At the front left corner of a tracked mower's welded frame, the side plate must hand the track's twisting moment to the nose tube, which runs across the machine. The moment is 153 N m, from a bump on the front wheel.

Take the corner in the side plate's lower edge as datum. From there the edge runs level to the front, and to the rear it drops 134 mm over 75 mm, down to the track's foot. The nose tube is 31.75 mm square; its underside lies 4.76 mm above the level edge, and its faces are 61 and 93 mm ahead of the datum. The new piece joins the plate's inner face. It sits in mud and spray; 300 are needed a year.

The job is to tie a plate that wants to roll to a tube that can resist it. One strip, bent once to follow the plate's lower edge, reaches both. I laser-cut it from 4.76 mm S355, which exactly fills the gap under the tube, so the tube rests on it and no packing is needed.

The level part runs 93 mm forward, to the tube's front face, so it can be welded along both of the tube's sides. It is 70 mm wide along the tube. Over that base the 153 N m becomes a couple of about 2.2 kN, which two welds carry: a plain fillet along the tube's rear, and at the front, where the strip ends flush with the tube, a weld that fills the groove under the tube's rounded corner. The sloping part follows the edge down to the foot and tapers from 70 to 16 mm. The bend has a 7 mm inside radius. One edge stays straight, flat against the side plate, for a continuous weld.

The model, in CadQuery:

```python
"""Left chin knee, in the machine's place: x runs to the left from the machine's middle, y to the rear, z up from the ground.
The datum, the corner in the side plate's lower edge, lies at y = -450, z = 286; the plate's inner face is x = 435.24."""

import math

import cadquery as cq

PLATE = 4.76
PLATE_BEND = 7
BODY_X = 440
INNER_X = BODY_X - PLATE
NOSE_Z = 286
BUMPER_Y = 632
BOX_Z = 330
FOOT_Z = 140
FOOT_Y = (-375, 380)
WEB_FOOT = FOOT_Z + PLATE + PLATE_BEND
CHIN_Y = -450
CROSS_TUBE = 31.75
CROSS_AT = [(-527, NOSE_Z + PLATE + CROSS_TUBE / 2), (-160, 556), *[(y, BOX_Z - CROSS_TUBE / 2) for y in (525, BUMPER_Y - 18)]]
CHIN_KNEE = (16, 70)

foot, corner = cq.Vector(INNER_X, FOOT_Y[0], WEB_FOOT), cq.Vector(INNER_X, CHIN_Y, NOSE_Z)
narrow, wide = CHIN_KNEE
front = CROSS_AT[0][0] - CROSS_TUBE / 2
bend = math.atan2(NOSE_Z - WEB_FOOT, FOOT_Y[0] - CHIN_Y)
outer_y = CHIN_Y + PLATE * math.tan(bend / 2)
middle_x = INNER_X - wide / 2

# The bent sheet
knee = (
    cq.Workplane("YZ", origin=(INNER_X, 0, 0))
    .polyline([
        (front, NOSE_Z),
        (CHIN_Y, NOSE_Z),
        (FOOT_Y[0], WEB_FOOT),
        (FOOT_Y[0] + PLATE * math.sin(bend), WEB_FOOT + PLATE * math.cos(bend)),
        (outer_y, NOSE_Z + PLATE),
        (front, NOSE_Z + PLATE),
    ])
    .close()
    .extrude(-wide)
    .edges(cq.selectors.NearestToPointSelector((middle_x, CHIN_Y, NOSE_Z)))
    .fillet(PLATE_BEND)
    .edges(cq.selectors.NearestToPointSelector((middle_x, outer_y, NOSE_Z + PLATE)))
    .fillet(PLATE_BEND + PLATE)
)

# The leg narrows towards the foot
inward = cq.Vector(-1, 0, 0)
taper = (
    cq.Workplane(cq.Plane(foot, inward, inward.cross(corner - foot)))
    .polyline([(narrow, 0), (wide, 0), (wide, (corner - foot).Length - 2 * PLATE_BEND)])
    .close()
    .extrude(PLATE, both=True)
)

result = knee.cut(taper)
```
